Nose panel of a small toy robot. An infrared emitter and receiver work through it; the electronics behind should not be seen.

Datum: x forward, y = 0 on the centreline, z up from the shell's seam.
- Shell opening: 30.3 wide, z = −3.25 to 27.05, with an arched top. The nose is convex, at x = 49.3 at the seam and 44.8 at z = 32; its wall is 2 thick and its flanks widen rearward at 30°.
- The two shell halves close over the panel from below and above.
- Supports behind at x = 41.1: y = ±12.7 to 15.5 up to z = 11.5, and y = ±3.5 to 4.5 above z = 25.3.
- A caster bearing 6.1 wide reaches forward to x = 41.7, and its stem up to z = 2.6.
- Carries an oval lamp lens, 13.7 × 9.7 at its seat at x = 45, centred at z = 13.6.
- A finger pushes with 50 N.
- 30,000 a year.

Infrared has to pass while the inside stays hidden, and a finger may push hard. A black, infrared-passing grade of polycarbonate does both. It is injection moulded in a polished cavity, since scratches would scatter the beam.

The panel is a hollow cap with a face 2 mm thick that follows the nose's double curve and stands 0.8 mm proud. Behind the shell a flange 1.2 mm thick spreads to 17.6 mm each side of centre, against 15.15 mm for the opening. It cannot come out forward. Pushed in, it meets the supports after 0.2 mm. No screw or clip is needed, because the closing shell traps it.

The oval hole for the lens has a sleeve round it, about 1.1 mm thick, that ends flat at x = 45. That ring is the land to which the lens is welded.

The lower rear edge is cut away over a width of 17 mm, which clears the caster bearing.

CAD program (FreeCAD, mm):

```python
"""Window."""

import math
import FreeCAD as App
import Part
from FreeCAD import Vector

WALL = 2
DRAFT = 0.7
GAP = 0.15
NOSE_PROFILE = [(49.3, 0), (47.7, 14), (44.8, 32)]  # x, height
NOSE_X, NOSE_SWEEP, NOSE_HALF, NOSE_TOP, NOSE_RISE = 48, 100, 16.9, 28.1, 12
NOSE_FLARE = 30
WINDOW_HALF, WINDOW_TOP, WINDOW_RISE, WINDOW_BOTTOM, WINDOW_CORNER = 15, 26.9, 10.5, -3.1, 2.5
WINDOW_PROUD, WINDOW_BACK, WINDOW_FLANGE = 0.8, 41.3, 1.2
EYE_W, EYE_H, EYE_Z, EYE_SEAT = 13.6, 9.6, 13.6, 45  # the status lamp's lens in the infrared-only window


def tan(degrees):
    return math.tan(math.radians(degrees))


def crown(x, half, top, rise, slope):
    """The smooth top of an arch at x, from its knee at +y to its knee at -y."""
    spring = top - rise
    knee, shoulder = half - slope * spring, half - slope * top
    poles = [Vector(x, knee, spring), Vector(x, shoulder, top), Vector(x, -shoulder, top), Vector(x, -knee, spring)]
    curve = Part.BSplineCurve()
    curve.buildFromPolesMultsKnots(poles, [3, 1, 3], [0, 1, 2], False, 2, [1, 0.5, 0.5, 1])
    return curve.toShape()


def round_corner(start, corner, end):
    curve = Part.BezierCurve()
    curve.setPoles([start, corner, end])
    curve.setWeight(2, math.sqrt(0.5))
    return curve.toShape()


def arch(x, half, top, rise, bottom, lean=2):
    """An arch, `half` wide to each side at the seam, whose legs lean in as they rise."""
    slope, spring = tan(lean), top - rise
    foot, knee = half - slope * bottom, half - slope * spring
    legs = Part.makePolygon([
        Vector(x, -knee, spring),
        Vector(x, -foot, bottom),
        Vector(x, foot, bottom),
        Vector(x, knee, spring),
    ])
    return Part.Face(Part.Wire([crown(x, half, top, rise, slope)] + legs.Edges))


def panel(x, half, top, rise, bottom, corner, grow=0):
    """An arched panel with round lower corners. It is widest at the seam, so both shells draw off it."""
    half, top, rise, bottom, corner = half + grow, top + grow, rise + grow, bottom - grow, corner + grow
    slope = tan(1)
    spring, heel = top - rise, bottom + corner
    knee, ankle = half - slope * spring, half + slope * heel
    tip, flat = half + slope * bottom, half - corner
    left = Part.makePolygon([Vector(x, -knee, spring), Vector(x, -half, 0), Vector(x, -ankle, heel)])
    right = Part.makePolygon([Vector(x, ankle, heel), Vector(x, half, 0), Vector(x, knee, spring)])
    edges = [crown(x, half, top, rise, slope)]
    edges += left.Edges
    edges.append(round_corner(Vector(x, -ankle, heel), Vector(x, -tip, bottom), Vector(x, -flat, bottom)))
    edges.append(Part.LineSegment(Vector(x, -flat, bottom), Vector(x, flat, bottom)).toShape())
    edges.append(round_corner(Vector(x, flat, bottom), Vector(x, tip, bottom), Vector(x, ankle, heel)))
    edges += right.Edges
    return Part.Wire(edges)


def window_outline(x, grow=0):
    return panel(x, WINDOW_HALF, WINDOW_TOP, WINDOW_RISE, WINDOW_BOTTOM, WINDOW_CORNER, grow)


def eye(grow, root, tip):
    """The oval of the eye, of this size at its tip and drafted toward its root; its axis is x."""
    wires = []
    for x, g in ((root, grow + abs(tip - root) * tan(DRAFT)), (tip, grow)):
        oval = Part.Ellipse(
            Vector(x, EYE_W / 2 + g, EYE_Z), Vector(x, 0, EYE_Z + EYE_H / 2 + g), Vector(x, 0, EYE_Z)
        )
        wires.append(Part.Wire([oval.toShape()]))
    return drafted(*wires)


def drafted(near, far):
    """The solid between two outlines."""
    return Part.makeLoft([near, far], True, True)


def nose_drum(inset):
    """All that lies behind the nose's face, which is convex both ways and leans back."""
    axis, up = Vector(NOSE_PROFILE[0][0] - NOSE_SWEEP, 0, 0), Vector(0, 0, 1)
    circle = Part.Circle(*[Vector(x - inset, 0, z) for x, z in NOSE_PROFILE])
    center, radius = circle.Center, circle.Radius
    marks = [Vector(center.x + math.sqrt(radius**2 - (z - center.z) ** 2), 0, z) for z in (-8, 14, 42)]
    inner = axis.x + NOSE_SWEEP / 2
    sides = Part.makePolygon([marks[2], Vector(inner, 0, 42), Vector(inner, 0, -8), marks[0]])
    profile = Part.Face(Part.Wire([Part.Arc(*marks).toShape()] + sides.Edges))
    profile.rotate(axis, up, -25)
    return profile.revolve(axis, up, 50)


def nose_arch(x, inset, bottom, slope=0):
    """The nose's section at x, drawn at the window's back; slope lowers its shoulders."""
    more = (NOSE_X - x) * tan(NOSE_FLARE) - inset / math.cos(math.radians(NOSE_FLARE))
    return arch(WINDOW_BACK, NOSE_HALF + more, NOSE_TOP + more, NOSE_RISE + more + slope, bottom)


def window_skin():
    skin = drafted(window_outline(WINDOW_BACK, 0.05), window_outline(NOSE_X + 6, -0.1))
    skin = skin.common(nose_drum(-WINDOW_PROUD))
    front = max(skin.Faces, key=lambda f: f.CenterOfMass.x)
    skin = skin.makeFillet(0.9, front.Edges)
    # flange that bears on the inside of the nose
    flange = nose_arch(WINDOW_BACK + WINDOW_FLANGE, WALL + GAP, -1.2, 1).extrude(Vector(WINDOW_FLANGE, 0, 0))
    return skin.fuse(flange).removeSplitter()


def make_window():
    far = NOSE_X + 6
    hollow = drafted(window_outline(WINDOW_BACK, -1.2), window_outline(far, -1.35))
    hollow = hollow.common(nose_drum(WALL - WINDOW_PROUD))
    window = window_skin().cut(hollow)
    # the lower edge is open over the caster's socket
    window = window.cut(Part.makeBox(2 * 4.5, 17, 10, Vector(WINDOW_BACK - 4.5, -17 / 2, -10 / 2)))
    # sleeve that the eye's flange is welded to
    window = window.fuse(eye(1.25, far, EYE_SEAT).common(nose_drum(0)))
    window = window.cut(eye(0.05, EYE_SEAT - 1, far))
    return window.removeSplitter()


result = make_window()
Part.show(result)
```
